Each of a press's four columns ends in an M60 x 3 thread, on which this part clamps the head plate against the column's shoulder with 190 kN, so that a stroke's pull of 153 kN doesn't lift it. It works on a hardened washer of 61 mm bore and 90 mm outside diameter; 61.5 mm of column stand above the washer, and the last 16 mm are for a locknut. Fitters have only hand tools, chlorine dust settles on the parts, and 240 are needed a year.

Hand tools are the difficulty. Turning an M60 nut up to 190 kN takes roughly 0.2 x 190 kN x 0.06 m = 2.3 kN m. So the nut is only run down by hand to about 1 mm above the washer, and twelve M8 jack screws in it do the clamping, 15.8 kN each at about 11 N m with moly paste, to be tested.

The nut is turned from C45, 90 mm across and 44 mm high, which leaves room for the locknut. The jack screws stand on a 75 mm circle, midway between thread and rim. Their threads fill the lower 20 mm; 8.5 mm wells above let screw and key down to them.

Four 12 mm holes in the rim take a pin spanner. The ring of jack screws has gaps at those four places, so that the holes don't meet the wells. The outside is painted, with the threads masked.

The part in OpenSCAD (millimetres):

```openscad
// Top nut. Its twelve jack screws lie under the locknut. At 11 N m with moly paste they clamp the head plate on the column's shoulder with 190 kN, so that a stroke of 153 kN doesn't lift it.

$fn = 96;
eps = 0.01;

LEAD_IN = 1.5;
END_THREAD = [60, 3];
NUT_D = 90;
TOP_NUT_H = 44;
TOP_JACK_THREAD = 8;
TOP_JACK_L = 20;
TOP_JACK_HOLE = 8.5;
TOP_JACK_SCREWS = [for (k = [0:15]) if (k % 4 != 0) 75 / 2 * [cos(k * 360 / 16), sin(k * 360 / 16)]];
TOP_NUT_HOLES = [27, 12, 8, 4];  // height, diameter, depth, count


// Blind hole up from the origin that ends in the drill's point.
module drill(d, depth) {
    rotate_extrude()
        polygon([[0, -eps], [d / 2, -eps], [d / 2, depth], [0, depth + 0.3 * d]]);
}

module spanner_holes(outer, z, d, depth, count = 4) {
    for (k = [0:count - 1])
        rotate([0, 0, k * 360 / count])
            translate([outer / 2, 0, z])
                rotate([0, -90, 0])
                    drill(d, depth);
}

module round_nut(thread, outer, height, holes) {
    inner_r = thread[0] / 2;
    outer_r = outer / 2;
    difference() {
        rotate_extrude($fn = 192)
            polygon([
                [inner_r + LEAD_IN, 0],
                [outer_r - LEAD_IN, 0],
                [outer_r, LEAD_IN],
                [outer_r, height - LEAD_IN],
                [outer_r - LEAD_IN, height],
                [inner_r + LEAD_IN, height],
                [inner_r, height - LEAD_IN],
                [inner_r, LEAD_IN]
            ]);
        spanner_holes(outer, holes[0], holes[1], holes[2], holes[3]);
    }
}

difference() {
    round_nut(END_THREAD, NUT_D, TOP_NUT_H, TOP_NUT_HOLES);
    for (at = TOP_JACK_SCREWS)
        translate(at) {
            // jack thread
            translate([0, 0, -eps])
                cylinder(d = TOP_JACK_THREAD, h = TOP_JACK_L + 2 * eps);
            // well above the thread
            translate([0, 0, TOP_NUT_H])
                rotate([180, 0, 0])
                    drill(TOP_JACK_HOLE, TOP_NUT_H - TOP_JACK_L);
        }
}
```
